Under a drone's granule hopper, one vertical shaft drives the spreading disc and stirs the granules above the outlet.

Datum: the hopper's flat underside round its outlet, z up.
- Two 688 bearings (8 × 16 × 5 mm), their inner rings glued to the shaft: z from −31 to −26 and from −50 to −45.
- Belt pulley with an 8 mm D-shaped bore, from −61.3 to −50.3.
- The disc's long hub has a D-shaped bore too. It hangs below the pulley, seats against the shaft's end at −91 and is held by an M4 screw.
- A 4 × 50 mm spring pin crosses the shaft at z = 11 as the stirrer.
- A rubber washer of 9 mm bore sits just above the upper bearing.
- Torque 0.6 N m lasting, 1.5 peak; up to 1,300 rpm.
- Damp fertilizer all round the upper end.
- 20,000 a year.

Fertilizer rules out plain steel, and the many cuts favour a stainless that machines freely: 303, turned from 9.525 mm bar and passivated.

The upper 43 mm keeps the bar's own diameter. It has room for the stirrer's 4 mm hole and stretches the rubber washer tight. Below z = −26 the shaft is turned to 7.97 mm for both bearings, 0.03 mm under their bore, and retaining compound fills the gap. The step rests on the upper bearing's inner ring and carries the weight of everything that hangs below.

One flat, 3.2 mm from the axis, drives pulley and disc alike. It stops at z = −50, just under the lower bearing, so both seats stay round. Taken as a 7.2 mm round with the thread's hole in it, the section sees under 25 MPa in shear at 1.5 N m.

The M4 thread in the lower end is 9 mm deep and holds the disc up; the flat takes the torque.

The model, in build123d:

```python
"""Spreader spindle. Its flat drives the disc from the pulley; its head carries the stirrer in the hopper's outlet."""

from build123d import *

ADD = Mode.ADD
CUT = Mode.SUBTRACT
UP = (0, 0, 1)
PITCH = {3: 0.5, 4: 0.7, 5: 0.8, 6: 1.0, 8: 1.25, 12: 1.0}  # ISO 261; M12 in its fine pitch
SPREADER_H = 66
SPINNER_Z = -94
SPINNER_SHAFT = 8
TUNNEL_H = 16
TOWER_H = 24
TUNNEL_Z = TUNNEL_H - SPREADER_H
SPINDLE_D = 9.525
SPINDLE_TOP = 17
STIRRER_Z = 11
STIRRER = (4, 50)


def outline(points, radius=0):
    """A polygon; a third number in a point is that corner's own radius."""
    face = Face(Wire.make_polygon([p[:2] for p in points]))
    for p in points:
        if r := p[2] if len(p) > 2 else radius:
            face = face.fillet_2d(r, [face.vertices().sort_by_distance((*p[:2], 0))[0]])
    return face


def span(x0, x1, y0, y1, radius=0):
    return outline([(x0, y0), (x1, y0), (x1, y1), (x0, y1)], radius)


def pad(sketch, z0, z1, draft=0, mode=ADD, on=Location()):
    """Extrudes a sketch from z0 to z1; it narrows by the draft on the way."""
    facing = sketch.normal_at().Z
    turn = Rot(0 if facing > 0 else 180, 0, 0)
    body = turn * extrude(turn * sketch, abs(z1 - z0), taper=draft, mode=Mode.PRIVATE).solid()
    add(on * Pos(0, 0, z0) * (body if facing * (z1 - z0) > 0 else body.mirror(Plane.XY)), mode=mode)


def spun(profile, mode=ADD):
    """Revolves a half section (r, z) about z."""
    revolve(Plane.XZ * outline(profile), Axis.Z, mode=mode)


def hole(at, along, d, depth, **more):
    return dict(at=tuple(at), along=tuple(along), d=d, depth=depth, **more)


def tapped(at, along, size, depth):
    return hole(at, along, round(size - PITCH[size], 1), depth + 3 * PITCH[size], tap=size, tap_depth=depth)


def drill(holes):
    """Cuts a table of holes; threads stand at their major diameter."""
    for h in holes:
        r, depth = h.get("ream", h["d"]) / 2, h["depth"]
        mouth = [(h["tap"] / 2, 0), (h["tap"] / 2, h["tap_depth"]), (r, h["tap_depth"])] if "tap" in h else [(r, 0)]
        section = outline([(0, 0), *mouth, (r, depth), (0, depth + (0 if "angle" in h else 0.6 * r))])
        add(Plane(h["at"], z_dir=h["along"]).location * Solid.revolve(Plane.XZ * section, 360, Axis.Z), mode=CUT)


SPINDLE_END, SPINDLE_SEAT, SPINDLE_FLAT = SPINNER_Z + 3, SPINNER_SHAFT - 0.03, 0.4 * SPINNER_SHAFT
SPINDLE = [(SPINDLE_SEAT / 2 - 0.5, SPINDLE_END), (SPINDLE_SEAT / 2, SPINDLE_END + 0.5), (SPINDLE_SEAT / 2, TUNNEL_Z + TOWER_H), (SPINDLE_D / 2, TUNNEL_Z + TOWER_H), (SPINDLE_D / 2, SPINDLE_TOP)]
SPINDLE_THREAD, STIRRER_HOLE = tapped((0, 0, SPINDLE_END), UP, 4, 9), hole((SPINDLE_D / 2, 0, STIRRER_Z), (-1, 0, 0), STIRRER[0], SPINDLE_D + 1)

with BuildPart() as spindle:
    spun([(0, SPINDLE_END), *SPINDLE, (0, SPINDLE_TOP)])
    pad(span(SPINDLE_FLAT, SPINDLE_D, -SPINDLE_D, SPINDLE_D), SPINDLE_END, TUNNEL_Z, mode=CUT)
    drill([SPINDLE_THREAD, STIRRER_HOLE])

result = spindle.part
```
